A folded front panel of 1.5 mm steel, with the switches in it, is open at both ends. Close the ends and hang the panel on the machine's frame.

In side view, with y back from the foremost edge and z up from the bench, the panel's outer face runs through y/z 98.5/15, 10/15, 10/80, 0/80, 0/110, 78.5/150 and 98.5/150. Its bends have an inside radius of 1.5 mm. The frame's side members start at y 99, with flat outer faces flush with the panel's ends. They have M4 threads at y 115, z 45 and 100.

Panel and ends become one piece before painting, and its width may vary by a few tenths. Operators press the buttons with up to 50 N. The same shape serves left and right: two per machine, 600 a year.

The panel dictates the outline as far as y 98.5. The cheek follows it, with corners of 3 mm on the outside of each bend and 1.5 mm in the one hollow corner, so the weld runs along an even edge and can be ground flush.

Behind the panel it carries on to y 130 and overlaps the frame by 31 mm. Two screws there hold the panel, and can be undone from the side. Their holes are 5 mm for M4, so they still meet the threads if the welded panel is a little off.

It is a flat piece, cut by laser from the same 1.5 mm DC01 as the panel: equal thickness welds without burning one side through, and both take the same powder coat. Being flat and without countersinks, it can be turned over for the other end. It is tumbled before welding to take off the burr.

The part in CadQuery (millimetres):

```python
"""Fascia cheek."""

import math
import cadquery as cq

SHEET, BEND_R = 1.5, 1.5
DECK = 150
BASE_LOW = 15
FACE_Y, LIP_LOW, LIP_TOP, SLOPE = 10, 80, 110, 27
SLOPE_RUN = (DECK - LIP_TOP) / math.tan(math.radians(SLOPE))
CHEEK_END, CHEEK_SCREWS = 130, ((115, 45), (115, 100))
RIGHT = (1, 0, 0)

FASCIA_PATH = [(FACE_Y, BASE_LOW), (FACE_Y, LIP_LOW), (0, LIP_LOW), (0, LIP_TOP), (SLOPE_RUN, DECK)]


def make_fascia_cheek():
    bend = cq.selectors.NearestToPointSelector((SHEET / 2, FACE_Y, LIP_LOW))
    corners = cq.selectors.ParallelDirSelector(cq.Vector(*RIGHT)) - bend
    cheek = (
        cq.Workplane("YZ")
        .polyline([(CHEEK_END, BASE_LOW), *FASCIA_PATH, (CHEEK_END, DECK)])
        .close()
        .extrude(SHEET)
        .edges(corners)
        .fillet(3)
        .edges(bend)
        .fillet(BEND_R)
    )
    screws = cq.Workplane("YZ").pushPoints(CHEEK_SCREWS).circle(5 / 2).extrude(SHEET)
    return cheek.cut(screws)


result = make_fascia_cheek()
```
